A vacuum pump of 12 kg, filled, stands on a laboratory bench on four soft feet. This part joins the feet to the pump.

- Feet: on 190 x 95 mm, the long side along the pump. Each is 13 mm across and 5 mm high, with a snap-in neck 6 mm across and 4 mm long.
- Pump: two legs with flat soles about 10 mm wide and 36 mm long. Each has an M6 thread, open downward. The threads are 94 mm apart, centred across the pump, 70 mm behind the front feet.
- The pump's balance point lies within the length of the legs' soles.
- The motor's underside passes 15.5 mm above the bench.
- Only the feet may touch the bench.
- Indoors, 12 to 40 °C, with oil drips at the yearly change.
- 4,000 a year.

The feet's necks grip 4 mm, so I first check whether a flat 4 mm plate is strong enough. Suppose all 120 N rests on the rear feet, 190 - 70 = 120 mm from the leg screws: 120 × 120 = 14,400 N mm at the screws. Between the screw holes and the edges 99.8 mm of width remains, and 99.8 × 4²/6 = 266 mm³, which gives 54 MPa. S235 yields at 235 MPa, so the plate needs no folded edges.

It is laser cut from mild steel sheet, tumbled to take off the sharp edges, and powder coated against rust.

At 207 x 113 mm, with 9 mm corner radii, the plate covers the feet completely, with 2 mm to spare at the ends and 2.5 mm at the sides. The feet snap into 6 mm holes. The leg screws pass through 6.6 mm holes, which allow for small errors in the legs' spacing. Their button heads are 3.3 mm high and stay 1.7 mm off the bench.

The part in build123d (millimetres):

```python
"""Base plate, built from the middle of its underside, with the pump's front toward +x.

BASE_X (the plate's middle) and LEG_X (the leg screws) are measured from a point 37.5 behind the front feet.
"""

from build123d import *

def pairs(*places):
    return [(side * x, y) for x, y in places for side in (-1, 1)]


BASE_T = 4
BASE_X, BASE_L, BASE_W, BASE_R = -57.5, 207, 113, 9
FEET, FOOT_HOLE = pairs((95, 47.5), (95, -47.5)), 6
LEG_Y = 47
LEG_X = -32.5
BASE_SCREWS, BASE_HOLE = [(LEG_X - BASE_X, side * LEG_Y) for side in (-1, 1)], 6.6

with BuildPart() as plate:
    with BuildSketch():
        RectangleRounded(BASE_L, BASE_W, BASE_R)
        with Locations(*FEET):
            Circle(FOOT_HOLE / 2, mode=Mode.SUBTRACT)
        with Locations(*BASE_SCREWS):
            Circle(BASE_HOLE / 2, mode=Mode.SUBTRACT)
    extrude(amount=BASE_T)

result = plate.part
```
